A lamp's arm hinges between two steel half-balls of 22 mm diameter. This part lies between their flat faces, which are 1 mm apart, and its friction holds the arm where the user leaves it.

Measured from the pivot axis:

- A 6 mm screw passes through the middle.
- The fixed half has a round-ended lug, 5 mm wide, that passes right through the gap. Its centreline has a radius of 6.8 mm, and its end centres are 20° apart.
- The moving half turns 50° against the other face. The lug's end runs in a groove in the moving half, 5.4 mm wide on the same centreline radius, with its end centres 66.6° apart.

Springs press the halves together with 800 N. The arm's weight makes up to 1.3 N m, and we want about 2 N m of friction from this part. It runs dry, indoors, and must not show outside the ball. We need 3,000 a year.

Phenolic laminate gives useful dry friction against steel and does not creep away as a soft plastic would. The area is about 300 mm², of which the groove leaves about 267 mm² bearing on the moving half, so 800 N makes only 3.0 MPa there.

The diameter is 21.5 mm, which keeps the edge 0.25 mm inside the ball and still puts the mean friction radius at 7.6 mm. With a friction coefficient of 0.33 that gives 2.0 N m, to be confirmed by test.

A 5.4 mm slot fits over the lug, so the washer stays with the fixed half and slides on the moving one. The bore is 6.2 mm. The narrowest webs are 1.0 mm, between slot and bore, and 1.25 mm outside the slot; they are the part's weak points.

It is routed dry from 1 mm sheet, a plain outline that needs no die.

The part in OpenSCAD (millimetres):

```openscad
// Friction washer.

$fn = 96;

FRICTION_D = 21.5;
FRICTION_BORE = 6.2;
FRICTION_T = 1;
LUG_AT = 6.8;
LUG_FROM = 155;
LUG_SWEEP = 20;
GROOVE_W = 5.4;

eps = 0.01;

function polar(radius, angle) = radius * [cos(angle), sin(angle)];

// Points of an arc about centre, both ends included.
function arc(centre, radius, start, sweep, steps) =
    [for (i = [0 : steps]) centre + polar(radius, start + sweep * i / steps)];

// Outline of the slot that fits over the fixed half's lug.
module arc_slot(start, sweep, width) {
    end = start + sweep;
    inner = LUG_AT - width / 2;
    outer = LUG_AT + width / 2;
    steps = 8;
    polygon(concat(
        arc(polar(LUG_AT, start), width / 2, start + 180, 180, $fn / 2),
        [for (i = [1 : steps - 1]) polar(outer, start + sweep * i / steps)],
        arc(polar(LUG_AT, end), width / 2, end, 180, $fn / 2),
        [for (i = [1 : steps - 1]) polar(inner, end - sweep * i / steps)]
    ));
}

module washer() {
    difference() {
        cylinder(h = FRICTION_T, d = FRICTION_D);
        translate([0, 0, -eps])
            linear_extrude(FRICTION_T + 2 * eps) {
                circle(d = FRICTION_BORE);
                arc_slot(LUG_FROM, LUG_SWEEP, GROOVE_W);
            }
    }
}

washer();
```
